Under a drone's body this plate carries the battery: 315 g, 88 x 77 x 22.5 mm, lying flat below it in two 12 mm straps, and up to 31 N in a tumble. Positions are from the centre, x forward, y left. It hangs on eight M2.5 studs at (±35.9, ±16.4) and (±16.4, ±35.9) through bought steel spacers with a 4.24 mm knurled barrel and a 5.8 mm head, 0.6 thick. A 16 x 8 mm power socket sits at (0, 56.5), its M2.5 screws 12 mm to each side. A 133 mm bowl closes the underside. Its four upright screws, with 3 mm shoulders, 1.6 long, and 4.5 mm heads, stand 62 mm out at -41° and every 90°; it must come off by hand, without tools. Keys must reach screws at (34.5, ±10.2) and, on each diagonal, 57 mm out and 9.5 to either side. 120 a year.

Phenolic laminate insulates beside the battery and, at 1.5 mm, weighs about 27 g where aluminium would weigh 53. It is routed from sheet, underside up, so that the recesses for the spacers' heads are cut in the same set-up and nothing stands out over the battery.

The bowl's screws enter four keyholes, 5.2 mm wide at the entry and 3.2 along the slot, and lock after an 8° turn. Their shoulders leave 0.1 mm over the plate's thickness; ordinary sheet can run thicker than that and would bind, so it is measured first, and none over 1.55 mm is used. A bump stands 0.5 mm into each slot, so a shoulder must push it back about 0.4 mm. A 1.5 mm relief slot behind makes that wall a spring finger, which gives way at an estimated 4 N. Four of them at 62 mm come to 1 N m at most, within reach of a hand; this is to be tested.

The spacers press into 4.2 mm holes. The straps have 14 x 3 mm slots, and 4.5 and 5.5 mm holes let keys through.

The part in CadQuery (millimetres):

```python
"""Belly plate."""

import cadquery as cq
from math import cos, radians, sin, sqrt

ARM_ANGLES = (-45, -135, 135, 45)  # front right, rear right, rear left, front left
CLAMP_R = 64  # from the centre to the middle of an arm's root clamp
M25_CLEAR = 2.7
PLATE_T = 1.5
STUB_W = 28
WAIST_R = 40
WAIST_CENTRE = (STUB_W / 2 + WAIST_R) * sqrt(2)
STANDOFF_INSET = 3.7
STANDOFF_ANGLE = 22
STANDOFF_X = WAIST_CENTRE - (WAIST_R + STANDOFF_INSET) * cos(radians(STANDOFF_ANGLE))
STANDOFF_Y = (WAIST_R + STANDOFF_INSET) * sin(radians(STANDOFF_ANGLE))
END_STANDOFFS = [(sx * STANDOFF_X, sy * STANDOFF_Y) for sx in (1, -1) for sy in (1, -1)]
STANDOFFS = [(y, x) for x, y in END_STANDOFFS] + END_STANDOFFS
NOSE_SCREWS = [(34.5, 10.2), (34.5, -10.2)]
CLAMP_SCREWS = [(x, y) for x in (-7, 7) for y in (-9.5, 9.5)]
BELLY_R = 66.5
BAND_SCREW_R = 62
BAYONET_TURN = 8
KEYHOLE_D = 5.2
KEYHOLE_W = 3.2
DETENT = 0.5
DETENT_ANGLE = 1.4
RELIEF_W, RELIEF_R, RELIEF_START, RELIEF_SWEEP = 1.5, 57, 0.3, 12  # the slot behind a detent's spring finger
BELLY_SPACER_HOLE = 4.2
BELLY_SPACER_HEAD = (6, 0.6)
PACK_Y = 77
STRAP_X = 26.5
STRAP_T = 1
STRAP_SLOT = (14, 3)
CLAMP_ACCESS_D, NOSE_ACCESS_D = 5.5, 4.5  # screws pass here with the bowl off, and at the nose with the battery off too
XT60_WINDOW = (17.2, 9.2, 1.6)
XT60_SCREWS = [(-12, 0), (12, 0)]
PACK_PLUG_AT = (0, 56.5)  # a finger's room from the battery, and far from the compass


def turned(angle, x, y):
    """The point x, y turned about the origin."""
    return x * cos(radians(angle)) - y * sin(radians(angle)), x * sin(radians(angle)) + y * cos(radians(angle))


def at_clamps(points):
    """Points about a root clamp's middle, repeated at all four arms."""
    return [turned(angle, CLAMP_R + x, y) for angle in ARM_ANGLES for x, y in points]


BAND_SCREW_ANGLE = ARM_ANGLES[0] + BAYONET_TURN / 2  # the keyholes lie under the frame where it carries the arms, out of the rain
STRAP_SLOTS = [(sx * STRAP_X, sy * (PACK_Y + STRAP_T) / 2) for sx in (1, -1) for sy in (1, -1)]
PACK_SOCKET_SCREWS = [(PACK_PLUG_AT[0] + x, PACK_PLUG_AT[1] + y) for x, y in XT60_SCREWS]


def arc_slot(r, start, sweep, width):
    """A round-ended slot about the origin, running clockwise from the start angle."""
    middle, end = start - sweep / 2, start - sweep
    inner, outer = r - width / 2, r + width / 2
    return (
        cq.Workplane("XY")
        .moveTo(*turned(start, outer, 0))
        .threePointArc(turned(start, r, width / 2), turned(start, inner, 0))
        .threePointArc(turned(middle, inner, 0), turned(end, inner, 0))
        .threePointArc(turned(end, r, -width / 2), turned(end, outer, 0))
        .threePointArc(turned(middle, outer, 0), turned(start, outer, 0))
        .close()
        .extrude(PLATE_T)
    )


def keyhole():
    """A band screw's head enters at the wide end; its shoulder clicks past a bump on the inner wall, and stops at angle 0."""
    entry = cq.Workplane("XY").moveTo(*turned(-BAYONET_TURN, BAND_SCREW_R, 0)).circle(KEYHOLE_D / 2).extrude(PLATE_T)
    bump = (
        cq.Workplane("XY")
        .moveTo(*turned(-DETENT_ANGLE, BAND_SCREW_R - KEYHOLE_W + DETENT, 0))
        .circle(KEYHOLE_W / 2)
        .extrude(PLATE_T)
    )
    return arc_slot(BAND_SCREW_R, 0, BAYONET_TURN, KEYHOLE_W).union(entry).cut(bump)


def relief():
    """From a keyhole's end to a clamp screw's access hole. The slot makes the keyhole's inner wall a spring finger, which gives
    the shoulder 0.4 mm at 4 N and 60 MPa: the four let the bowl pass at under 1 N m, and are at rest once it is home."""
    neck = (
        cq.Workplane("XY")
        .center((BAND_SCREW_R + RELIEF_R) / 2, 0)
        .slot2D(BAND_SCREW_R - RELIEF_R + RELIEF_W, RELIEF_W)
        .extrude(PLATE_T)
        .rotate((0, 0, 0), (0, 0, 1), RELIEF_START)
    )
    return arc_slot(RELIEF_R, RELIEF_START, RELIEF_SWEEP, RELIEF_W).union(neck)


def belly_plate_windows():
    width, height, corner_r = XT60_WINDOW
    socket = (
        cq.Workplane("XY")
        .box(width, height, PLATE_T, centered=(True, True, False))
        .edges("|Z")
        .fillet(corner_r)
        .translate((*PACK_PLUG_AT, 0))
    )
    straps = cq.Workplane("XY").pushPoints(STRAP_SLOTS).slot2D(*STRAP_SLOT).extrude(PLATE_T)
    return socket.union(straps)


def belly_plate_holes():
    return [(PACK_SOCKET_SCREWS, M25_CLEAR), (STANDOFFS, BELLY_SPACER_HOLE), (NOSE_SCREWS, NOSE_ACCESS_D), (at_clamps(CLAMP_SCREWS[:2]), CLAMP_ACCESS_D)]


plate = cq.Workplane("XY").circle(BELLY_R).extrude(PLATE_T).cut(belly_plate_windows())
for angle in (0, 90, 180, 270):
    for slot in (keyhole(), relief()):
        plate = plate.cut(slot.rotate((0, 0, 0), (0, 0, 1), BAND_SCREW_ANGLE + angle))
for points, d in belly_plate_holes():
    plate = plate.cut(cq.Workplane("XY").pushPoints(points).circle(d / 2).extrude(PLATE_T))
# the spacers' heads lie flush over the battery
plate = plate.cut(cq.Workplane("XY").pushPoints(STANDOFFS).circle(BELLY_SPACER_HEAD[0] / 2).extrude(BELLY_SPACER_HEAD[1]))

result = plate
```
